A small servomotor's rear ball bearing, a 6001 with a 28 mm outside diameter and 8 mm width, needs a seat that stays true in a die-cast aluminium end cap. Measured from the cap's lip, on which the bearing's outer ring rests, a threaded clamp ring presses on that ring at 8 mm and must touch nothing else. The surrounding casting leaves room for a seat up to 33 mm across. The bearing puts 139 N radially into the seat, and the cap warms from room temperature to about 110 °C. The seat must never work loose in the casting. We need 30,000 a year.

Bored straight into aluminium, a 28 mm seat would open about 0.03 mm more than the steel bearing over a 90 °C rise, and the outer ring could creep. A C45 steel sleeve by itself grows with the bearing. Cast in, it is squeezed by the aluminium, and part of that squeeze eases as the cap warms, so the bore still opens 0.01 to 0.02 mm more than the bearing. The 0.01 mm play of its 28.01 mm bore thus grows to 0.02 to 0.03 mm, against about 0.04 mm without the sleeve, and the clamp ring holds the outer ring against creep.

It is turned from tube, cast into the cap and bored to size there, which removes any distortion from casting. The finished wall is 1.5 mm, for a 31 mm outside. A groove 2 mm wide and 0.5 mm deep round the middle fills with aluminium and locks the sleeve lengthwise.

The length is 7.5 mm. The bearing therefore stands 0.5 mm proud, and the clamp ring bears on it alone. A 0.3 mm chamfer at the open end leads the bearing in.

The model, in FreeCAD:

```python
"""Rear bearing sleeve."""

import FreeCAD as App
import Part
from FreeCAD import Vector

LEAD_IN = 0.3
REAR_BEARING = (12, 17.1, 28, 8)  # 6001
SLEEVE_WALL, SLEEVE_PLAY, SLEEVE_GROOVE = 1.5, 0.01, (2, 0.5)
REAR_SLEEVE_L = REAR_BEARING[3] - 0.5


def half_section(*points):
    """Half a section, (radius, z), to revolve about Z."""
    corners = [Vector(r, 0, z) for r, z in points]
    return Part.Face(Part.makePolygon(corners + corners[:1]))


def sleeve_section(bearing, length, lead_in=LEAD_IN):
    inner, outer = (bearing[2] + SLEEVE_PLAY) / 2, bearing[2] / 2 + SLEEVE_WALL
    a, b = (length - SLEEVE_GROOVE[0]) / 2, (length + SLEEVE_GROOVE[0]) / 2
    key = outer - SLEEVE_GROOVE[1]  # the casting keys into this groove
    mouth = [(inner + lead_in, length), (inner, length - lead_in)] if lead_in else [(inner, length)]
    return [(inner, 0), (outer, 0), (outer, a), (key, a), (key, b), (outer, b), (outer, length), *mouth]


sleeve = half_section(*sleeve_section(REAR_BEARING, REAR_SLEEVE_L)).revolve(
    Vector(0, 0, 0), Vector(0, 0, 1), 360
)

result = sleeve
Part.show(result)
```
